Background: in a spring-closed holding brake, this hub ties the friction disc to the shaft while the disc slides freely along it.

- Shaft: seat 14.535 across, ending at a 15.8 shoulder against which the hub stands. Heights are mm from there.
- Disc: 4 thick, from -0.7 to 3.3, with a square hole 21.12 across the flats and corners of radius 4.
- A fixed plate with a 29 mm bore surrounds the hub from 3.3 to 5.1.
- The rear bearing starts at 5.95 and must not be touched.
- Torque up to 1.3 N m, both ways, at standstill.
- Nominal free play between hub and disc at most 1.2 degrees; the disc must never jam.
- 50,000 a year, running dry.

A square with a round bore is the same all along its axis, so it is pressed from steel powder and sintered. Only the bore is reamed, to 14.5, for a press fit of 0.035 on the shaft.

The flats measure 21. Pressing the hub on swells it by about 0.02, so 0.10 of the 0.12 play is left. Contact is where the flats run into the R4 corners, 6.5 from the middle of a flat: 0.10 / 6.5 is 0.9 degrees in all. Less play would risk a jam once both parts' tolerances are taken off.

The hub is 5.4 long, which keeps 0.55 off the bearing and gives the bore a good grip. Its corners turn in a circle of 26.4, well inside the fixed plate. Both ends have a 0.3 chamfer with a 0.2 land at its foot, which spares the press punch a feather edge.

The model, in CadQuery:

```python
"""Brake hub."""

import cadquery as cq

LEAD_IN = 0.3  # chamfer of the bore and of the square, at both ends
LAND = 0.2  # flat at the foot of a sintered chamfer
HUB_BORE = 14.5
HUB_FLATS = 21
HUB_CORNER = 4
HUB_L = 5.4

hub = (
    cq.Workplane("XY")
    .rect(HUB_FLATS - 2 * LAND, HUB_FLATS - 2 * LAND)
    .extrude(HUB_L)
    .edges("|Z")
    .fillet(HUB_CORNER - LAND)
    .faces(">Z")
    .workplane()
    .hole(HUB_BORE)
    .faces("|Z")
    .edges()
    .chamfer(LEAD_IN)
)
square = (
    cq.Workplane("XY", origin=(0, 0, LEAD_IN))
    .rect(HUB_FLATS, HUB_FLATS)
    .extrude(HUB_L - 2 * LEAD_IN)
    .edges("|Z")
    .fillet(HUB_CORNER)
    .faces(">Z")
    .workplane()
    .hole(HUB_BORE + 2)
)

result = hub.union(square)
```
